- Seals a motor's plastic terminal box to the machined top of an aluminium pedestal, against water jets (IP55) and oily mist.
- Both faces are about 88 mm square with 6 mm corners.
- The pedestal has an 81 mm square pocket in the middle, with a round boss under each screw.
- The box floor has a cross-shaped opening for the leads: 78 × 52 mm and 52 × 78 mm, overlaid.
- Four M4 screws pull the box down, at ±32 mm both ways from the centre.
- The leads must pass freely.
- 6,000 a year.

The narrowest sealing face is the pedestal's rim, (88 − 81) / 2 = 3.5 mm wide, so the gasket has to cover nearly all of it and stay put. NBR sheet resists the oil and water, and a steel-rule die cuts it in one stroke.

I choose 1 mm thickness. Tightened to about 0.8 mm, it is squeezed by 20 %, enough to follow a milled face and a moulded one.

The outside is 87.6 mm square, so no edge is meant to stick out of the joint. The opening matches the box floor's cross and leaves webs of 4.8 mm along the sides, wide enough to handle without tearing. The corners stay solid around the four 4.5 mm screw holes, so each screw passes through rubber that is clamped between box and boss.

The part in CadQuery (millimetres):

```python
"""Box gasket."""

import cadquery as cq

BOX_W = 88
BOX_SCREWS = [(x, y) for x in (-32, 32) for y in (-32, 32)]
GASKET_T = 1


def rounded_plate(width, height, radius):
    return (
        cq.Workplane("XY")
        .rect(width, height)
        .extrude(GASKET_T)
        .edges("|Z")
        .fillet(radius)
    )


def floor_opening():
    return rounded_plate(BOX_W - 10, 52, 2).union(rounded_plate(52, BOX_W - 10, 2))


gasket = (
    rounded_plate(BOX_W - 0.4, BOX_W - 0.4, 6)
    .cut(floor_opening())
    .faces(">Z")
    .workplane(origin=(0, 0, GASKET_T))
    .pushPoints(BOX_SCREWS)
    .hole(2 * 2.25)
)

result = gasket
```
